We need the part that guides and seals the switch's drive shaft where it leaves the SF6 housing. The gas stands at 0.04 MPa gauge and must stay in for life; it pushes outward with up to 0.04 × π × 22² = 61 N.

Depths count from the housing's front face, on the shaft's axis. A Ø50 brass sleeve is cast in there. Its face has a seat Ø44 × 1.5 for a 40 × 2 O-ring. Behind that come an M36 × 1.5 thread, 1.5 to 18 mm deep, and a Ø32 bore, 22 to 47 mm deep.

The hard-chromed shaft is Ø19.92 and snaps 60° each way, 8,000 times. It runs in an acetal bush, Ø24.04 and 19 long, whose Ø30 flange faces the gas, and in two 20 × 3 O-rings.

A 4 mm plate with a 48.3 mm bore lies on the housing's face and takes its centre from this part. A coupling starts 8.2 mm in front of the face. We need 2,000 a year.

Bush, rings and sleeve must share one axis, or the shaft wears its seals on one side. So I turn the part from free-cutting brass, with pilot, thread, bush seat and ring grooves cut in one chucking.

The Ø31.92 pilot runs 25 mm deep in the sleeve's bore and sets the axis; the thread only pulls. A 3 mm relief behind the thread lets the head come down fully. There it presses the face ring from 2 to 1.5 mm, a squeeze of 25%.

The shaft's rings sit in grooves Ø24.8 × 4. That leaves (24.8 − 19.92) / 2 = 2.44 mm for a 3 mm cord, or 19% squeeze. The bore between them is 20.2 mm, a little wider than the bush's, so that the bush guides the shaft. The bush seat is 20 mm deep, 1 mm more than the bush, so that its flange lands first.

The head is Ø48 × 7. Its first 3 mm stay round to centre the plate; two flats 41 mm apart in front of them take the spanner.

CAD program (FreeCAD, mm):

```python
"""Seal cartridge."""

import FreeCAD as App
import Part
from FreeCAD import Vector

MID_Y = 351
RUN = 0.08
WALL = 8
TUB_HALF_L = 312
SLEEVE_L = MID_Y - TUB_HALF_L + WALL
CARTRIDGE_D, CARTRIDGE_HEAD, CARTRIDGE_FLATS, CARTRIDGE_FLATS_Z = 48, 7, 41, 3
CARTRIDGE_THREAD, PILOT_D, THREAD_RELIEF = (36, 16), 32, (2.5, 3)  # the relief: so much under size, so wide
SHAFT_RINGS = (8, 18)
SHAFT_RING_GROOVE = (24.8, 4)
FRONT_BEARING = (24, 19)
SHAFT_D = 20


def stepped(start, *steps):
    """A turned body along z from start; each step is (diameter, the z at which it ends)."""
    cylinders, z = [], start
    for diameter, end in steps:
        cylinders.append(Part.makeCylinder(diameter / 2, end - z, Vector(0, 0, z)))
        z = end
    return cylinders[0].multiFuse(cylinders[1:]).removeSplitter()


def flats_cut(width, start, length=20):
    """What is milled off a round head, from start upward, to leave two flats."""
    return [Part.makeBox(10, 2 * width, length, Vector(s * (width / 2 + 5) - 5, -width, start)) for s in (-1, 1)]


def circles(body):
    """A turned body's circular edges, from its lower end upward."""
    return sorted([e for e in body.Edges if isinstance(e.Curve, Part.Circle)], key=lambda e: e.Curve.Center.z)


def rims(body, diameter):
    """A turned body's edges of that diameter, from its lower end upward."""
    return [e for e in circles(body) if abs(2 * e.Curve.Radius - diameter) < 0.001]


def end_edge(body, end):
    """The outer edge of a turned body's lower (0) or upper (-1) end."""
    edges = circles(body)
    z = edges[end].Curve.Center.z
    return max([e for e in edges if abs(e.Curve.Center.z - z) < 0.001], key=lambda e: e.Curve.Radius)


(size, length), (under, relief), (seat_d, seat_l) = CARTRIDGE_THREAD, THREAD_RELIEF, FRONT_BEARING
bore = SHAFT_D + 0.2
cartridge = stepped(-SLEEVE_L, (PILOT_D - RUN, -length), (size, -relief), (size - under, 0), (CARTRIDGE_D, CARTRIDGE_HEAD))
cartridge = cartridge.cut(stepped(-SLEEVE_L, (seat_d, seat_l + 1 - SLEEVE_L), (bore, CARTRIDGE_HEAD)))
cartridge = cartridge.makeChamfer(1, [end_edge(cartridge, 0), rims(cartridge, size)[0], end_edge(cartridge, -1)])
cartridge = cartridge.makeChamfer(0.5, [rims(cartridge, seat_d)[0], *rims(cartridge, bore)])
for y in SHAFT_RINGS:
    groove_d, groove_w = SHAFT_RING_GROOVE
    cartridge = cartridge.cut(Part.makeCylinder(groove_d / 2, groove_w, Vector(0, 0, -y - groove_w / 2)))
cartridge = cartridge.cut(flats_cut(CARTRIDGE_FLATS, CARTRIDGE_FLATS_Z))

result = cartridge
Part.show(result)
```
